Inside the head of a coffee brewer, hot water must get from a fitting on the tank's lid to the faucet on the front wall. Positions: x right of the centre plane, y back from the front wall, h up from the head's underside.

- Tank fitting: points up at x 33.8, y 278.7; top at h 42.3.
- Faucet shank: points back at x 72, h 26; end at y 22.
- Both take 6.35 mm tube, 6 mm deep, under 14 mm long compression nuts that must slide back along it.
- A basin fills the head above h 37.5 from y 50 to 252.
- The tank's lid reaches 63 mm from its axis at x 0, y 299.
- Cover at h 111; floor at h 1.
- 6.2 bar, drinking water at about 80 °C.

Quantity: 3,000 a year.

The tank fitting points up, but the only way forward is under the basin. So the tube rises to h 86, crosses to x 72, drops beside the tank's lid to h 26 and runs straight to the faucet. That takes three square bends and no joint.

It is stainless 304 tube, 6.35 mm with a 0.9 mm wall, bent on a CNC bender. At 6.2 bar the hoop stress is only 1.6 MPa. All bends share a 13 mm radius, two diameters, so one former does them.

The first leg has 31 mm of straight tube above the fitting, which lets the 14 mm nut slide back; the long front leg does the same at the faucet. Between the upper two bends 12 mm of straight remains for the bender's clamp. Under the basin the tube has 8 mm of air above it. Beside the lid it clears the edge by 8.6 mm.

The part in FreeCAD (millimetres):

```python
"""Faucet tube."""

import FreeCAD as App
import Part
from FreeCAD import Vector

HEAD_Z = 594
FAUCET_AT = (72, 26)
TANK_Y = 299
TANK_LID_T = 1.21
TANK_LID_H = 23
WASHER_T = 1.5  # seal between the tank's lid and the shoulder of the fitting, which comes up through it
TUBE_WALL = 0.9
TANK_LID_Z = HEAD_Z + TANK_LID_H
UNDER_LID = -TANK_LID_T - WASHER_T
PIPE_D, PIPE_R, LOOP_H = 6.35, 13, 86
STUD_L = 22
SOCKET_L = 6
COIL_R = 46
COIL_START = 83
COIL_BEND = 26
TUCK = 90
GRIP = 10
COIL_OUT = (
    App.Placement(Vector(0, 0, 0), App.Rotation(Vector(0, 0, 1), COIL_START))
    * App.Placement(Vector(COIL_R - COIL_BEND, -GRIP, 0), App.Rotation())
    * App.Placement(Vector(0, 0, 0), App.Rotation(Vector(0, 0, 1), -TUCK))
    * App.Placement(Vector(COIL_BEND, -(GRIP + COIL_BEND), 0), App.Rotation())
).Base
FITTING_TOP, LOOP_Y = TANK_LID_Z + UNDER_LID + STUD_L, TANK_Y + COIL_OUT.y
FAUCET_TUBE = [
    Vector(COIL_OUT.x, LOOP_Y, FITTING_TOP - SOCKET_L - HEAD_Z),
    Vector(COIL_OUT.x, LOOP_Y, LOOP_H),
    Vector(FAUCET_AT[0], LOOP_Y, LOOP_H),
    Vector(FAUCET_AT[0], LOOP_Y, FAUCET_AT[1]),
    Vector(FAUCET_AT[0], STUD_L - SOCKET_L, FAUCET_AT[1]),
]

edges = []
start = FAUCET_TUBE[0]
for before, corner, after in zip(FAUCET_TUBE, FAUCET_TUBE[1:], FAUCET_TUBE[2:]):
    # every corner is square, so the bend begins and ends PIPE_R away from it
    bend_start = corner + (before - corner).normalize() * PIPE_R
    bend_end = corner + (after - corner).normalize() * PIPE_R
    centre = bend_start + bend_end - corner
    middle = centre + (corner - centre).normalize() * PIPE_R
    edges.append(Part.LineSegment(start, bend_start).toShape())
    edges.append(Part.Arc(bend_start, middle, bend_end).toShape())
    start = bend_end
edges.append(Part.LineSegment(start, FAUCET_TUBE[-1]).toShape())
path = Part.Wire(edges)


def sweep(radius):
    profile = Part.Wire([Part.makeCircle(radius, FAUCET_TUBE[0])])
    return path.makePipeShell([profile], True, False)


result = sweep(PIPE_D / 2).cut(sweep(PIPE_D / 2 - TUBE_WALL))
Part.show(result)
```
